- Turns a welding column through the internal teeth of its slewing ring.
- Ring: module 6, 94 teeth, 20 degrees, 75 mm of tooth height. The lower edge of the teeth is the datum.
- Gear motor: 1.14 rpm, 600 N m rated and about 900 N m at its current limit. Its shaft end is 42 mm across and 49.5 long, with a 12 mm key and an M12 centre thread. The shoulder stands 3 mm above the datum.
- The column must turn at about 0.2 rpm. The motor can be placed to suit and shifted to set backlash.
- It comes up through a 172 mm hole. The ceiling is 72 mm above the shoulder.
- Slow, greased, reversing duty; it must slide on by hand. 60 a year.

Speed fixes the ratio: 1.14 / 0.2 is 5.7, and 94 / 17 gives 5.53, or 0.21 rpm. Seventeen is also the fewest teeth that a 20 degree hob cuts without undercut. The tip circle is 114 mm and passes the hole.

The tooth force is 600 / 0.051 = 11.8 kN. Over a 50 mm face this bends the teeth with 11,800 / (50 x 6 x 0.30) = 130 MPa, and about 195 MPa at the limit. The face covers the shaft end and leaves 22 mm under the ceiling for an end washer and screw.

42CrMo4 allows the hobbed teeth to be induction hardened, since each works 5.5 times as often as a tooth of the ring. The bore is ground to 42 mm. The broached keyway is 12.1 mm wide, so the pinion slides over the key without fitting. About 18 mm of metal remains between keyway and tooth root. A small chamfer leads the bore onto the shaft.

The part in build123d (millimetres):

```python
"""Slew pinion. Its lower face, at z = 0, sits on the shaft's shoulder, 3 mm above the lower edge of the ring's teeth."""

import math
from build123d import *

SLEW_MODULE = 6
SLEW_TEETH = 17
SLEW_FACE = 50
SLEW_SHAFT = 42
SLEW_KEY = (12, 3.3)
SLEW_KEYWAY = (SLEW_KEY[0] + 0.1, SLEW_KEY[1])  # DIN 6885, D10: the pinion slides over the reducer's key without fitting
BACKLASH = 0.05  # of the module, off each wheel's teeth
UP, DOWN = (Align.CENTER, Align.CENTER, Align.MIN), (Align.CENTER, Align.CENTER, Align.MAX)


def polar(radius, degrees):
    return radius * math.cos(math.radians(degrees)), radius * math.sin(math.radians(degrees))


def block(xs, ys, zs, mode=Mode.ADD):
    with Locations((sum(xs) / 2, sum(ys) / 2, sum(zs) / 2)):
        Box(abs(xs[1] - xs[0]), abs(ys[1] - ys[0]), abs(zs[1] - zs[0]), mode=mode)


def holes(places, diameter, depth):
    with Locations(*places):
        Cylinder(diameter / 2, depth, align=DOWN, mode=Mode.SUBTRACT)


def involute_teeth(module, teeth, root, tip, thickness):
    """An outline of 20 degree involute teeth between two radii, with a tooth on +x."""
    base = module * teeth / 2 * math.cos(math.radians(20))
    roll = lambda r: math.tan(math.acos(min(base / r, 1))) - math.acos(min(base / r, 1))
    half = lambda r: math.degrees(thickness / (module * teeth) + roll(module * teeth / 2) - roll(r))
    start = max(base, root)
    radii = [start + (tip - start) * step for step in (0, 0.1, 0.3, 0.6, 1)]
    edges = []
    for k in range(teeth):
        middle, after = 360 * k / teeth, 360 * (k + 1) / teeth
        rising, falling = [polar(r, middle - half(r)) for r in radii], [polar(r, middle + half(r)) for r in reversed(radii)]
        feet = polar(root, middle - half(root)), polar(root, middle + half(root))
        flanks = [Edge.make_spline(rising), Edge.make_three_point_arc(rising[-1], polar(tip, middle), falling[0]), Edge.make_spline(falling)]
        if start > root:
            flanks = [Edge.make_line(feet[0], rising[0]), *flanks, Edge.make_line(falling[-1], feet[1])]
        edges += [*flanks, Edge.make_three_point_arc(feet[1], polar(root, (middle + after) / 2), polar(root, after - half(root)))]
    return Face(Wire(edges))


module = SLEW_MODULE
teeth = SLEW_TEETH
face = SLEW_FACE
bore = SLEW_SHAFT
key = SLEW_KEYWAY

pitch = module * teeth / 2
root = pitch - 1.25 * module
with BuildPart() as pinion:
    with BuildSketch() as outline:
        add(involute_teeth(module, teeth, root, pitch + module, (math.pi / 2 - BACKLASH) * module))
        fillet(outline.vertices().filter_by(lambda v: math.hypot(v.X, v.Y) < root + 0.01), 0.5 * module)
    extrude(amount=face)
    holes([(0, 0, face)], bore, face)
    Cone(bore / 2 + 0.5, bore / 2, 0.5, align=UP, mode=Mode.SUBTRACT)
    block((0, bore / 2 + key[1]), (-key[0] / 2, key[0] / 2), (0, face), Mode.SUBTRACT)  # DIN 6885 keyway

result = pinion.part
```
